- Carries a machine table along a 9 x 6.5 mm rail on two recirculating ball rows.
- Datum: z from the bed under the rail, y from the rail's middle, x from mid-length.
- Fixed outside: top at z 10, underside at z 2, 20 mm wide. Room along the rail: 25 mm.
- Table: four M3 screws at x ±5, y ±7.5, threaded 3 mm deep.
- Balls of 1.588 mm: loaded rows at y ±4.75, pressing at 45 degrees; unloaded rows return at y ±7.35 in a 1.8 mm track. All are at z 4.2.
- End pieces sit on both end faces. Their M1.6 screws enter 1.84 mm at y ±6.4, z 7.1. Their 1.24 mm plastic pegs enter 1.4 mm at y ±8.4, z 6.4, as a light press fit.
- Loads: 620 N working in any direction across the rail, 2,550 N at worst, up or down. Speed 2 m/s.
- 200,000 needed yearly.

The raceways must be hard and the threads tappable, so I use 20MnCr5 bar, machined soft, with only the raceways carburised. Grinding follows.

The body is 20.2 mm long. Its opening clears the rail by 0.2 mm, so the 0.86 mm gothic arches wrap half of each ball. Over the last 2 mm they fall away by 0.012 mm, and balls pick up load gradually.

The M3 holes are 4.5 mm deep with flat bottoms, 0.4 mm above the return bores; a drill point would break through. Peg holes are 1.2 mm wide and 1.8 mm deep.

A channel 0.9 mm deep splits the top into two pads, so less is ground. The web left over the rail is 2.4 mm thick. Pulled up by 2,550 N, it sees about 450 MPa, which the hardened core carries. Cones of 2 mm at each mouth of raceway and bore lead the balls in.

The model, in FreeCAD:

```python
"""Carriage body."""

import math

import FreeCAD as App
import Part
from FreeCAD import Vector

RAIL_W = 9
RAIL_H = 6.5
CHAMFER = 0.3
BALL_D = 1.588  # 1/16 inch
RACE_Y, RACE_Z = 4.75, 4.2  # centre of the loaded balls
ARCH_R, CONTACT_ANGLE = 0.86, 45  # gothic arch of 0.54 ball diameters
RACE_PLAY = 0.001  # at each of a ball's four contacts, set by the grade of ball
ARCH_SHIFT = (ARCH_R - BALL_D / 2 - RACE_PLAY) * math.cos(math.radians(CONTACT_ANGLE))
TURN_R, TRACK_D = 1.3, 1.8  # turn, and bore of the unloaded track
RETURN_Y = RACE_Y + 2 * TURN_R
BODY_L, BODY_W, BODY_BOTTOM, BODY_TOP = 20.2, 20, 2, 10
MOUNT_ALONG, MOUNT_ACROSS, MOUNT_D, MOUNT_CSK = 10, 15, 3, 3.5
MOUNT_PITCH, MOUNT_DRILL, MOUNT_THREAD = 0.5, 2.5, 3  # M3, full thread 3 deep
TAP_LEAD, TAP_ROOM = 1.5, 1.5  # pitches past a full thread: a bottoming tap's lead, then room under its tip
CHANNEL_W, CHANNEL_DEPTH, CHANNEL_SLOPE, CHANNEL_R = 10, 0.9, 60, 0.8
BODY_GAP = 0.2  # round the rail, so that the raceways wrap half of each ball
CROWN, CROWN_L = 0.012, 2  # each raceway falls away at its ends, so that the balls take up load gently
LEAD_IN_D = 2  # cone at each mouth of raceway and return bore
DRILL_POINT = 140
SCREW_Y = 6.4
SCREW_Z = 7.1
SCREW_D = 1.6
SCREW_PITCH = 0.35
SCREW_DRILL = 1.25
SCREW_THREAD = 2.25
PEG_Y = 8.4
PEG_Z = 6.4
PEG_HOLE_D, PEG_HOLE_DEPTH, PEG_CSK = 1.2, 1.8, 1.5  # light press fit for the end pieces' pegs
MOUNT_TAP, SCREW_TAP = MOUNT_THREAD + TAP_LEAD * MOUNT_PITCH, SCREW_THREAD + TAP_LEAD * SCREW_PITCH
MOUNT_DEPTH, SCREW_DEPTH = MOUNT_TAP + TAP_ROOM * MOUNT_PITCH, SCREW_TAP + TAP_ROOM * SCREW_PITCH
PLATE_X = BODY_L / 2


def rail_room(gap, corner):
    """The opening that straddles the rail."""
    width = RAIL_W + 2 * gap
    room = Part.makeBox(BODY_L, width, RAIL_H + gap, Vector(-PLATE_X, -width / 2, 0))
    return room.makeFillet(corner, [e for e in room.Edges if abs(e.CenterOfMass.x) < 0.01])


def spot(d):
    """A countersink of 90 degrees down from z = 0."""
    return Part.makeCone(0, d / 2, d / 2, Vector(0, 0, -d / 2))


def body_outline():
    """The body's section from outside: two pads with a channel between them."""
    floor_y = CHANNEL_W / 2 - CHANNEL_DEPTH / math.tan(math.radians(CHANNEL_SLOPE))
    half = [
        (BODY_W / 2 - CHAMFER, BODY_BOTTOM),
        (BODY_W / 2, BODY_BOTTOM + CHAMFER),
        (BODY_W / 2, BODY_TOP - CHAMFER),
        (BODY_W / 2 - CHAMFER, BODY_TOP),
        (CHANNEL_W / 2, BODY_TOP),
        (floor_y, BODY_TOP - CHANNEL_DEPTH),
    ]
    points = half + [(-y, z) for y, z in reversed(half)]
    points.append(points[0])
    return Part.Face(Part.makePolygon([Vector(-PLATE_X, y, z) for y, z in points]))


def drill_point(d):
    return d / 2 / math.tan(math.radians(DRILL_POINT / 2))


def flat_hole(d, depth):
    """A flat-bottomed hole down from z = 0."""
    return Part.makeCylinder(d / 2, depth, Vector(0, 0, -depth))


def drilled_hole(d, depth):
    """A blind hole down from z = 0, with its drill point."""
    tip = drill_point(d)
    return flat_hole(d, depth).fuse(Part.makeCone(0, d / 2, tip, Vector(0, 0, -depth - tip)))


def crowned_raceway():
    """One of the body's raceways: straight in the middle, and deeper toward each end."""
    x = PLATE_X - CROWN_L
    y = RACE_Y - ARCH_SHIFT
    half_w = math.sqrt(ARCH_R**2 - ARCH_SHIFT**2)
    half_h = ARCH_R - ARCH_SHIFT
    inner, outer = Vector(x, y - half_w, RACE_Z), Vector(x, y + half_w, RACE_Z)
    upper = Part.Arc(outer, Vector(x, y, RACE_Z + half_h), inner).toShape()
    lower = Part.Arc(inner, Vector(x, y, RACE_Z - half_h), outer).toShape()
    arch = Part.Face(Part.Wire([upper, lower]))
    middle = arch.extrude(Vector(-2 * x, 0, 0))
    end = arch.extrude(Vector(CROWN_L, CROWN, 0))
    return middle.multiFuse([end, end.mirror(Vector(0, 0, 0), Vector(1, 0, 0))])


def in_end(hole, end, y, z):
    """Sink a hole into one end, with its seam toward the rail; end is 1 for +x and -1 for -x."""
    side = math.copysign(1, y)
    turn = App.Rotation(Vector(0, -side, 0), Vector(0, 0, -end * side), Vector(end, 0, 0))
    return hole.transformed(App.Placement(Vector(end * PLATE_X, y, z), turn).toMatrix())


body = body_outline().extrude(Vector(BODY_L, 0, 0))
channel_corners = [
    e
    for e in body.Edges
    if abs(e.CenterOfMass.x) < 0.01 and abs(e.CenterOfMass.z - (BODY_TOP - CHANNEL_DEPTH)) < 0.01
]
body = body.makeFillet(CHANNEL_R, channel_corners)
body = body.makeChamfer(CHAMFER, [e for e in body.Edges if abs(e.CenterOfMass.x) > PLATE_X - 0.01])

body = body.cut(rail_room(BODY_GAP, CHANNEL_R))
for y in (-RETURN_Y, RETURN_Y):
    body = body.cut(Part.makeCylinder(TRACK_D / 2, BODY_L, Vector(-PLATE_X, y, RACE_Z), Vector(1, 0, 0)))

race = crowned_raceway()
body = body.cut(race)
body = body.cut(race.mirror(Vector(0, 0, 0), Vector(0, 1, 0)))

for x in (-MOUNT_ALONG / 2, MOUNT_ALONG / 2):
    for y in (-MOUNT_ACROSS / 2, MOUNT_ACROSS / 2):
        for hole in (
            flat_hole(MOUNT_D, MOUNT_TAP),
            spot(MOUNT_CSK),
            flat_hole(MOUNT_DRILL, MOUNT_DEPTH),  # flat-bottomed, to miss the return bore
        ):
            body = body.cut(hole.translated(Vector(x, y, BODY_TOP)))

end_holes = [
    (flat_hole(SCREW_D, SCREW_TAP), SCREW_Y, SCREW_Z),
    (drilled_hole(SCREW_DRILL, SCREW_DEPTH), SCREW_Y, SCREW_Z),
    (spot(PEG_CSK), PEG_Y, PEG_Z),
    (drilled_hole(PEG_HOLE_D, PEG_HOLE_DEPTH), PEG_Y, PEG_Z),
    (spot(LEAD_IN_D), RACE_Y, RACE_Z),
    (spot(LEAD_IN_D), RETURN_Y, RACE_Z),
]
for end in (1, -1):
    for hole, y, z in end_holes:
        body = body.cut(in_end(hole, end, y, z))
        body = body.cut(in_end(hole, end, -y, z))

result = body
Part.show(result)
```
